On the front deck of a pool robot, a window must cover seven touch keys and their lamps and hold their circuit board. The deck's opening is 30 mm from back to front, 239 mm wide at the back and about 211 mm at the front; measured down from the deck, the board (24 × 184 × 1.6 mm, with 2.6 mm holes 86 mm to each side) has its key side at 6.4 mm, with contact springs that push it away from the window, and keys 21 mm apart. The shell has a screw boss 123 mm to each side, 13 mm from the opening's back edge, with its face at 11.5 mm. The board's back is later cast in clear resin, which must not reach the keys. Water presses with 25 kPa, the sun shines on it, and 20,000 are needed a year.

Lamps must shine through and fingers must be sensed through it, so the panel is one tray of smoked polycarbonate with a 2 mm face. The grade must be UV-stabilised, since plain polycarbonate yellows and turns brittle in the sun. Moulded face up and parted at its rim, it needs no slides.

Inside, a thin dam follows the board's edge. The board lies on it, which sets the 6.4 mm depth and closes off the keys and lamps. When the upturned tray is filled with resin, the dam keeps it out of that space. Two pegs, 0.08 to 0.09 mm over the board's holes, hold the board's ends against its springs. They stand 172 mm apart, and with the pegs alone each newton of the springs' total push could bow the board off the dam between them by up to 0.4 mm, which would let resin in to the keys. So the board is also glued to the dam all round, with a thin bead of two-part polyurethane paste; it is free of solvent, which would crack polycarbonate. A padded bar with room for the pegs and for the leads on the board's back presses the board flat along its whole length until the bead has set, and only then is the resin poured.

The space inside the dam stays full of air, so the face must bear the water. It spans 21 mm and is 1.5 mm thick at its thinnest, which gives about 2.5 N/mm² (0.025 × 21² / (2 × 1.5²)).

That thinnest place is under seven shallow dishes, 0.5 mm deep, which let a finger find each key. An ear at each end takes a screw from below, so none shows on the deck.

The part in build123d (millimetres):

```python
"""Control panel. x points forward, y to the left and z up, from the floor under the robot's middle: the deck lies at z = 162, and the opening's back edge near x = 133."""

import math
from functools import cache
from build123d import *

AXLE_Z = 87
THIN = 2.5
DRAFT = 0.6
SLOPE = math.tan(math.radians(DRAFT))
SMALL_CLEAR = 3.4
DECK_R = 75
DECK_Z = AXLE_Z + DECK_R
SHELL_X = 163
KEYS_X, KEYS_BACK_Y, KEYS_FRONT_Y, KEYS_FOOT, KEYS_SCREW = 133, 119, 104, 148, (146, 123)
KEY_PITCH, KEY_COUNT, KEYS_BOARD_Z, KEYS_PEG_Y, KEYS_PEG = 21, 7, 154, 86, 2.6
KEYS_BOARD = (24, 184)
BOARD_T = 1.6
SIDES = (1, -1)  # left, right


def plinth(x0, x1, half, corner, z0, z1, taper=DRAFT, y=0):
    """A rounded oblong of the given size at z0 that narrows toward z1 (or widens, with a negative taper)."""
    less = abs(z1 - z0) * math.tan(math.radians(taper))
    ends = [Wire.make_rect(x1 - x0 - 2 * d, 2 * (half - d), Plane(((x0 + x1) / 2, y, z))) for z, d in ((z0, 0), (z1, less))]
    return Solid.make_loft([end.fillet_2d(corner - d, end.vertices()) for end, d in zip(ends, (0, less))], ruled=True)


def turned(outline, mode=Mode.ADD):
    """An outline (radius, height) turned about z."""
    add(Solid.revolve(Face(Wire.make_polygon([(r, 0, z) for r, z in outline])), 360, Axis.Z), mode=mode)


def post(d, z0, z1, taper=DRAFT, mode=Mode.ADD):
    """A round post or hole of diameter d at z0 that narrows toward z1."""
    r = d / 2 - abs(z1 - z0) * math.tan(math.radians(taper))
    turned([(0, z0), (d / 2, z0), (r, z1), (0, z1)], mode)


def hole(d, z0, z1, taper=0):
    post(d, z0, z1, taper, Mode.SUBTRACT)


def keys_body(less, z0, z1, front=SHELL_X):
    """The control panel's outline, drawn in by less; it narrows upward."""
    ends = []
    for z, d in ((z0, less), (z1, less + (z1 - z0) * SLOPE)):
        outline = Wire.make_polygon([(KEYS_X + d, KEYS_BACK_Y - 1.6 * d, z), (KEYS_X + d, 1.6 * d - KEYS_BACK_Y, z), (front - d, 0.6 * d - KEYS_FRONT_Y, z), (front - d, KEYS_FRONT_Y - 0.6 * d, z)])
        ends.append(outline.fillet_2d(3 - d, outline.vertices()))
    return Solid.make_loft(ends, ruled=True)


def keys_dam(less):
    """The outline of the dam on which the board's rim lies, or the room inside it."""
    middle, (width, length) = (KEYS_X + SHELL_X) / 2, (size / 2 - 0.4 - less for size in KEYS_BOARD)
    return plinth(middle - width, middle + width, length, 2.2 - less, KEYS_BOARD_Z + BOARD_T, DECK_Z - 1, DRAFT if less else -DRAFT)


@cache
def make_control_panel():
    """A smoked tray, face up, over the touch keys and lamps."""
    top, middle = DECK_Z + 0.2, (KEYS_X + SHELL_X) / 2
    with BuildPart() as tray:
        add(keys_body(0, KEYS_FOOT, top))
        add(plinth(KEYS_SCREW[0] - 5, KEYS_SCREW[0] + 5, KEYS_SCREW[1] + 5, 4, KEYS_FOOT, KEYS_FOOT + THIN))
        add(keys_body(2, KEYS_FOOT, top - 2), mode=Mode.SUBTRACT)
        add(keys_dam(0) - keys_dam(1.1))  # the board is pressed flat and glued to its rim all round before the resin is poured
        with Locations(*((KEYS_SCREW[0], s * KEYS_SCREW[1]) for s in SIDES)):
            hole(SMALL_CLEAR, KEYS_FOOT, KEYS_FOOT + THIN)
        with Locations(*((middle, s * KEYS_PEG_Y) for s in SIDES)):
            post(4.4, top - 1, KEYS_BOARD_Z + BOARD_T)
            turned([(0, KEYS_BOARD_Z + BOARD_T), (KEYS_PEG / 2 + 0.045, KEYS_BOARD_Z + BOARD_T), (KEYS_PEG / 2 + 0.04, KEYS_BOARD_Z - 0.5), (KEYS_PEG / 2 - 0.4, KEYS_BOARD_Z - 1.5), (0, KEYS_BOARD_Z - 1.5)])  # they hold the board's ends on the dam, against its springs
        with Locations((middle, 0)), GridLocations(1, KEY_PITCH, 1, KEY_COUNT):
            add(plinth(-5, 5, 6.5, 2, top, top - 0.5, 30), mode=Mode.SUBTRACT)
    return tray.part


result = make_control_panel()
```
